Grip on a prosthetic finger comes from a soft pad on its metal end section. It has to hold smooth objects, give a little, and never peel off.

Datum: the finger's last joint; x toward the tip, y out of the back.

- The metal's seat passes through (7.2, −0.5), (14, −5.2), (24.5, −1.8), (30, −3.5), (38, −7.5) and leaves the finger at the tip, x = 48.
- A keel 3 mm wide stands out of the seat, down to y = −6.5 as far as x = 30 and sloping to −9.1 at x = 38.
- Behind the seat the metal is a neck, 8.7 mm wide, from y = −6.9 to 2.7, with corners of 2.4 mm. It runs on under the seat's rear end to x = 9.7.
- Under the neck, the middle 3 mm must stay free for a strut up to x = 8.4.
- Flush with the metal: 13 mm wide at the rear, 11.4 at x = 22 and 10.4 at x = 42.
- Load: 49 N at x = 42. Sweat, soap, sunlight.
- 1,500 a year.

Silicone stands sweat, soap and sun, and grips smooth things. I press it in a mould, with a slide for the face that meets the metal, and bond it on with primer.

Adhesive alone would start to peel at the rear edge, so there the pad closes into a band right round the neck. On the finger's back the band is 1.8 mm wide and 1.7 thick; the neck's rounded corners keep it from thinning too far where it turns. It slips on from behind, over the metal's joint end. A notch 3 mm wide on the palm side lets the strut pass.

The pad has a groove for the keel, which takes sideways shear as far as x = 38. Lengthwise, and in front of the keel, the bond takes the shear, as the rubber is too soft to carry it back to neck or band. Even if the 100 mm² of seat in front of the keel took all 49 N, that would be 0.5 MPa; silicone adhesive on primer holds more than 1 MPa, and a grip presses the pad on at the same time. The neck's front face at x = 9.7, and the metal's edge at x = 7.2 that the band bears on, only back the bond up. Over the keel at x = 22, 1.7 mm of rubber remains; beside it, where the seat is deepest, more than 6 mm. So the middle feels firm and the edges give round an object. At the front the pad runs on to the fingertip, where small things are picked up.

CAD program (CadQuery, mm):

```python
"""Long finger pad."""

import math
import cadquery as cq

OUTER_LENGTH = 48
FORK_HALF = 4.35
BAND = (5.4, 7.2)
OUTER_NECK, NECK_END, NECK_CORNER = (-6.9, 2.7), 9.7, 2.4  # its round corners leave the pad's band 1.2 thick where it turns
PAD_NOTCH = (8.4, 3)  # end and width of the notch for the strut
KEEL_HALF, KEEL_DEPTH, KEEL_FLOOR = 1.5, 1.6, -6.5
OUTER_ROWS = [(5.4, -9.2, 4.4, 6.5), (12, -8.9, 3.9, 6.1), (22, -8.2, 3, 5.7), (29, -8.9, 2.6, 5.8), (36, -11.4, -0.2, 5.6), (42, -13.8, -3.8, 5.2)]
PAD_LINE = [(BAND[1], -0.5), (9.5, -3.6), (14, -5.2), (20, -3.4), (24.5, -1.8), (30, -3.5), (38, -7.5), (50, -12)]


def even(rows, count):
    """Rows at even steps, on curves that pass through the given ones and never overshoot them."""
    steps = [math.hypot(b[0] - a[0], max(abs(v - u) for u, v in zip(a[1:5], b[1:5]))) for a, b in zip(rows, rows[1:])]
    rates = [[(v - u) / h for u, v in zip(a, b)] for a, b, h in zip(rows, rows[1:], steps)]
    slopes = [rates[0], *([2 * p * q / (p + q) if p * q > 0 else 0 for p, q in zip(a, b)] for a, b in zip(rates, rates[1:])), rates[-1]]
    out = []
    for i in range(count):
        s, k = i * sum(steps) / (count - 1), 0
        while k < len(steps) - 1 and s > steps[k]:
            s, k = s - steps[k], k + 1
        t, h = s / steps[k], steps[k]
        out.append(tuple((1 + 2 * t) * (1 - t) ** 2 * a + t * (1 - t) ** 2 * h * p + t * t * (3 - 2 * t) * b + t * t * (t - 1) * h * q
                         for a, b, p, q in zip(rows[k], rows[k + 1], slopes[k], slopes[k + 1])))
    return out


def dome(row, depth, drop=0):
    """Rows that close a limb over depth beyond row, sinking by drop on the way."""
    x, y0, y1, z0, z1 = row
    y, z, out = (y0 + y1) / 2, (z0 + z1) / 2, []
    for f in (0.97, 0.9, 0.8, 0.65, 0.5, 0.35, 0.22, 0.12):
        far = math.sqrt(1 - f * f)
        out.append((x + depth * far, y + (y0 - y) * f + drop * far, y + (y1 - y) * f + drop * far, z + (z0 - z) * f, z + (z1 - z) * f))
    return out


def level(rows):
    """Rows (x, y0, y1, half width) of a limb that is the same on both sides of Z = 0."""
    return [(x, y0, y1, -half, half) for x, y0, y1, half in rows]


def limb(rows, n=2.0, count=22):
    """A smooth solid along X through rows (x, y0, y1, z0, z1). n: 2 an ellipse, 3 a full section."""
    turns = [math.radians(45 + 15 * k) for k in range(24)]
    unit = []
    for t in turns:
        r = (abs(math.cos(t)) ** n + abs(math.sin(t)) ** n) ** (1 / n)
        unit.append((math.cos(t) / r, math.sin(t) / r))
    wires = []
    for x, y0, y1, z0, z1 in even(rows, count):
        points = [cq.Vector(x, (y0 + y1 + a * (y1 - y0)) / 2, (z0 + z1 + b * (z1 - z0)) / 2) for a, b in unit]
        wires.append(cq.Wire.assembleEdges([cq.Edge.makeSpline(points, periodic=True, parameters=list(range(25)))]))
    return cq.Workplane(obj=cq.Solid.makeLoft(wires))


def outer_skin():
    rows = level(OUTER_ROWS)
    depth = OUTER_LENGTH - rows[-1][0]
    return limb(rows + dome(rows[-1], depth, -0.4 * depth), 2.4, 26)


def outer_back():
    """All that lies on the metal's side of the pad's edge."""
    return (
        cq.Workplane("XY")
        .moveTo(*PAD_LINE[0])
        .spline(PAD_LINE[1:], includeCurrent=True)
        .lineTo(60, 15)
        .lineTo(BAND[1], 15)
        .close()
        .extrude(15, both=True)
    )


def outer_keel():
    """The rib that keys the pad."""
    (x0, _), (x1, y1) = PAD_LINE[5:7]
    return (
        cq.Workplane("XY")
        .polyline([(NECK_END - 0.5, 0), (NECK_END - 0.5, KEEL_FLOOR), (x0, KEEL_FLOOR), (x1, y1 - KEEL_DEPTH), (x1, y1 + 1.5), (x0, 0)])
        .close()
        .extrude(KEEL_HALF, both=True)
    )


def pad_neck():
    """The outer section's neck, round which the pad closes in a band."""
    return (
        cq.Workplane("YZ", origin=(-10, sum(OUTER_NECK) / 2, 0))
        .rect(OUTER_NECK[1] - OUTER_NECK[0], 2 * FORK_HALF)
        .extrude(NECK_END + 10)
        .edges("|X")
        .fillet(NECK_CORNER)
    )


def pad_core():
    """The way through the pad's band, with the notch on the palm's side."""
    notch = cq.Workplane("XY", origin=(-10, -12, 0)).box(PAD_NOTCH[0] + 10, 12, PAD_NOTCH[1], centered=(False, False, True))
    return pad_neck().union(notch)


result = outer_skin().cut(outer_back()).cut(outer_keel()).cut(pad_core())
```
